Each motor controller on our spraying drone is a circuit board under a cast aluminium case. We need the part that closes it toward the arm.

Datum: the arm's axis; x along it, z outward.
- Two seats on the arm at z = 28.5 with M3 threads, at (−100, −18.5) and (−35.5, 18.5). These screws pass through case, board and your part. Two plain seats at the same height, at (−100, 18.5) and (−35.5, −18.5), also support your part.
- Board underside and case rim at z = 32.5. A soft foam gasket, 3 mm thick, goes between them and your part.
- Case outline: x from −120 to 84; half-width 26 up to x = −22, then 20.2.
- Two more case screws, 2.9 mm self-tapping, at (26.5, 5.5) and (76.5, 0), reach down to z = 23.5. There is free room below them to z = 15.
- Supply leads, 5.5 mm thick, enter at (69, ±7); a 2.8 mm cable at (76.5, 11.5).

It is hosed down daily. Quantity: 240,000 a year.

The gasket does the sealing, so this part must press it evenly and stop at the right height. A 2 mm plate lies from z = 28.5 to 30.5, and four bosses rise 2 mm to the board. The 3 mm foam is squeezed by a third, however hard the screws are pulled.

Glass-filled nylon is stiff enough between the screws, insulates under a live board and holds self-tapping threads. Injection moulding gives plate, bosses and holes in one shot, with 1° of draft on the walls.

The two arm screws pass through 3.4 mm holes. These are open toward the arm and the foam does not close them, so alone they would let water creep along the screws to the board. Each threaded seat therefore gets a ring of neutral-curing silicone, which does not attack copper, before the part is screwed down. It closes the gap under the plate, and is renewed whenever the part has been taken off. The other two screws bite into blind bosses that reach 7 mm below the plate. Being closed at the bottom, they let no water in.

The lead holes are 6.8 and 3.9 mm wide, more than the leads need. The plate therefore does not chafe them, and sealing round them is left to the foam. Its holes are 5.4 and 2.5 mm wide, and grip the supply leads and the 2.8 mm cable. The 2.5 mm is asked of the gasket's designer: a 3.2 mm hole would be 0.2 mm loose all round the cable and let water in.

The model, in FreeCAD:

```python
"""Controller back."""

import math
import FreeCAD as App
import Part
from FreeCAD import Vector

SIDES = (1, -1)
MOULD_DRAFT = 1
CLEAR = {3: 3.4, 4: 4.5, 5: 5.5, 6: 6.6, 8: 8.5}  # clearance holes
ESC_Z = 28.5
ESC_BOARD_Z = 32.5
ESC_X = (-120, -22)
ESC_HALF = 26
ESC_TAIL = (84, 20.2)
ESC_SCREWS = [(-100, -18.5), (-35.5, 18.5)]
ESC_POWER_PADS = [(69, s * 7) for s in SIDES]
ESC_SIGNAL_PADS = (76.5, 11.5)
ESC_BACK_T = 2
LID_SCREWS = [(26.5, 5.5), (76.5, 0)]
ESC_LEAD_HOLES = [(ESC_POWER_PADS, 5.4), ([ESC_SIGNAL_PADS], 2.5)]  # in the gasket, which grips the leads


def both_y(half):
    return [*[(p[0], -p[1], *p[2:]) for p in half], *half[::-1]]


def slope(angle):
    return math.tan(math.radians(angle))


def sketch(points, z):
    """A wire of straight sides and rounded square corners (x, y, radius)."""
    spots = [Vector(x, y, z) for x, y, r in points]
    bends = []
    for k, spot in enumerate(spots):
        r = points[k][2]
        a = (spot - spots[k - 1]).normalize()
        b = (spots[(k + 1) % len(spots)] - spot).normalize()
        middle = spot + (b - a) * (r * (1 - math.sqrt(0.5)))
        bends.append((spot - a * r, middle, spot + b * r))
    edges = []
    for (start, middle, end), following in zip(bends, bends[1:] + bends[:1]):
        edges.append(Part.Arc(start, middle, end).toShape())
        edges.append(Part.LineSegment(end, following[0]).toShape())
    return Part.Wire(edges)


def bosses(spots, d, z0, z1, draft=0):
    """Round bosses from z0, d across where they end at z1."""
    height = abs(z1 - z0)
    axis = Vector(0, 0, math.copysign(1, z1 - z0))
    return [Part.makeCone(d / 2 + slope(draft) * height, d / 2, height, Vector(x, y, z0), axis) for x, y in spots]


def holes(spots, d, z0, z1, draft=0):
    """Holes from their mouth at z0, d across at z1."""
    return bosses(spots, d, z0, z1, draft)


def esc_plan(inset=0):
    """The case's outline, with its narrower tail."""
    (start, step), (end, half), r = ESC_X, ESC_TAIL, 5 - inset
    return both_y([(start + inset, ESC_HALF - inset, r), (step - inset, ESC_HALF - inset, r - 1), (step - inset, half - inset, 1 + inset), (end - inset, half - inset, r)])


top = ESC_Z + ESC_BACK_T
back = Part.makeLoft([sketch(esc_plan(slope(MOULD_DRAFT) * ESC_BACK_T), ESC_Z), sketch(esc_plan(), top)], True, True)
back = back.fuse(
    bosses(ESC_SCREWS + LID_SCREWS, 6.4, top, ESC_BOARD_Z, MOULD_DRAFT)
    + bosses(LID_SCREWS, 6, ESC_Z, ESC_Z - 7, MOULD_DRAFT)
).removeSplitter()
back = back.cut(holes(ESC_SCREWS, CLEAR[3], ESC_BOARD_Z, ESC_Z, MOULD_DRAFT))  # a ring of silicone on each seat keeps water out
back = back.cut(holes(LID_SCREWS, 2.3, ESC_BOARD_Z, ESC_Z - 5.5, 0.5))
for spots, d in ESC_LEAD_HOLES:
    back = back.cut(holes(spots, d + 1.4, top, ESC_Z, MOULD_DRAFT))

result = back
Part.show(result)
```
